Four brackets hang a spray tank between a drone's legs. For each, the datum is the leg's axis at the height of the tank's fixing, with x outward. The leg is a 25 mm carbon tube, with a glass veil under its clear coat, that leans 18.5 degrees, its foot outward. The tank's fixing is an upright M6 thread at x = -30.8 mm, with a level face at datum height.

The tank lies wholly inward of x = -9 mm and keeps 18 mm from the leg's axis; the outward side is open. Above its fixing it has a recess 46 mm wide that reaches to x = -40 mm. Tanks vary as moulded, so the height and direction of the fixing must be taken up at assembly. Tank, spray, battery and pump put 180 N on each bracket in a 3 g landing. Chemicals drip on it. Yearly number: 6,000.

The part has to slide and turn on the leg while loose, then hold by friction. So it is a split ring with a lug, die-cast in A380, then bored, drilled and powder coated against the drips. The bore is plugged for the coating, as 0.06 to 0.1 mm of powder on each side would use up its play. The veil on the leg parts its bare metal from the carbon.

The ring is 30 mm across and 20 mm high, which leaves 3 mm to the tank. Its bore is 0.15 mm over the leg's size, so it moves freely until pinched. Two M3 screws, 10 mm apart, close the slit. They pass 15.3 mm from the leg's axis in ears 9 mm deep, which keeps bending out of the thin wall.

The lug is level although the ring leans, so it lies flat on the tank's fixing. It is 4.4 mm thick and about 17 mm wide where it leaves the ring. There 180 N at 15 mm gives 2.7 N m, or about 50 MPa, well under the alloy's 160 MPa yield. A 6.6 mm hole takes the M6 screw.

CAD program (CadQuery, mm):

```python
"""Tank bracket."""

import math
import cadquery as cq

DRAFT = 1.0  # degrees, on moulded walls
LEAST_DRAFT = 0.6  # in bores and on faces that bear
CLEARANCE = {3: 3.4, 4: 4.5, 6: 6.6}  # screw holes
LEAD_IN = 0.5
PINCH_PLAY = 0.15  # of a tube in a slit fitting, before the screw is tightened
ARM_Z = 502
PLATE_T = 2.5
PLATE_GAP = 50
LEG_X = 117
LEG_LEAN = 18.5
LEG_D = 25
GRIP_D = 30  # over the ring that grips a leg
EAR_R, EAR_OUT, EAR_T, SLIT_W = 4.2, 15.3, 9, 2  # a pinch screw passes close by the leg in deep ears, so that it pulls along the wall and doesn't bend it
BRACKET_D, BRACKET_H, BRACKET_EARS, BRACKET_LUG_W, BRACKET_LUG_T = GRIP_D, 20, (-5, 5), 14, 4.4
BRACKET_GATE_X = -35
LEDGE_Z = 230
LEDGE_INSERT_X = 167.5
LEDGE_INSERT = (6, 10, 1.5, 10, 1.5)  # the four that carry the tank
PLATE_Z = ARM_Z - PLATE_GAP / 2 - PLATE_T  # underside of the lower plate
BRACKET_Z = LEDGE_Z + LEDGE_INSERT[-1]  # underside of a bracket's lug
BRACKET_X = LEG_X + (PLATE_Z - BRACKET_Z) * math.tan(math.radians(LEG_LEAN))
GRIP_BORE = LEG_D + PINCH_PLAY


def tan(degrees):
    return math.tan(math.radians(degrees))


def lean(part):
    """Turns z up a leg."""
    return part.rotate((0, 0, 0), (0, 1, 0), -LEG_LEAN)


def pinch_ears(*heights):
    """Ears on the +x side of a grip round Z, with a screw along y at each height."""
    low, high = min(heights) - EAR_R, max(heights) + EAR_R
    inner, outer = LEG_D / 4, EAR_OUT + EAR_R
    plan = (
        cq.Sketch()
        .polygon([(inner, low), (outer, low), (outer, high), (inner, high), (inner, low)])
        .vertices(">X")
        .fillet(EAR_R - 0.2)
    )
    return cq.Workplane("XZ").placeSketch(plan).extrude(EAR_T + SLIT_W / 2, both=True, taper=2 * DRAFT)


def pinch_holes(*heights):
    return (
        cq.Workplane("XZ")
        .pushPoints([(EAR_OUT, z) for z in heights])
        .circle(CLEARANCE[3] / 2)
        .extrude(EAR_T + SLIT_W, both=True)
    )


def pinch_slit(end, mouth):
    """The slit between the ears; it widens toward its mouth."""
    wide = SLIT_W / 2 + abs(end - mouth) * tan(LEAST_DRAFT) / 2
    narrow = SLIT_W - wide
    return (
        cq.Workplane("YZ")
        .polyline([(-narrow, end), (narrow, end), (wide, mouth), (-wide, mouth)])
        .close()
        .extrude(2 * EAR_OUT)
    )


BRACKET_HOLE_X = LEDGE_INSERT_X - BRACKET_X


def bracket_bore():
    r, h = GRIP_BORE / 2, BRACKET_H / 2
    return (
        cq.Workplane("XZ")
        .polyline([
            (0, -h),
            (r + LEAD_IN, -h),
            (r, LEAD_IN - h),
            (r, h - LEAD_IN),
            (r + LEAD_IN, h),
            (0, h),
        ])
        .close()
        .revolve(360, (0, 0), (0, 1))
    )


def bracket_lug():
    half, tip = BRACKET_LUG_W / 2, BRACKET_GATE_X - 5
    side = 2 * half
    rise = side * tan(LEAST_DRAFT)
    drafted = (
        cq.Workplane("YZ")
        .polyline([
            (0, 0),
            (side, rise),
            (side, BRACKET_LUG_T - rise),
            (0, BRACKET_LUG_T),
            (-side, BRACKET_LUG_T - rise),
            (-side, rise),
        ])
        .close()
        .extrude(tip - 1)
    )
    gate = cq.Workplane("YZ", origin=(BRACKET_GATE_X, 0, 0)).rect(2 * GRIP_D, 2 * GRIP_D).extrude(-10)
    return (
        cq.Workplane("XY")
        .polyline([(0, -half - 3), (0, half + 3), (tip, half - 1), (tip, 1 - half)])
        .close()
        .extrude(BRACKET_LUG_T)
        .edges("|Z")
        .edges("<X")
        .fillet(half - 2)
        .intersect(drafted)
        .cut(lean(gate))
    )


def bracket_casting():
    """Its origin is on the leg's axis, level with the underside of the lug."""
    h = BRACKET_H / 2
    grip = (
        cq.Workplane("XY")
        .cylinder(BRACKET_H, BRACKET_D / 2)
        .edges("%CIRCLE")
        .fillet(0.8)
        .union(pinch_ears(*BRACKET_EARS))
        .cut(pinch_slit(h + 1, -h - 1))
    )
    return lean(grip).union(bracket_lug())


result = (
    bracket_casting()
    .cut(lean(bracket_bore()))
    .cut(lean(pinch_holes(*BRACKET_EARS)))
    .copyWorkplane(cq.Workplane("XY", origin=(0, 0, BRACKET_LUG_T)))
    .pushPoints([(BRACKET_HOLE_X, 0)])
    .hole(CLEARANCE[6], BRACKET_LUG_T + 1)
)
```
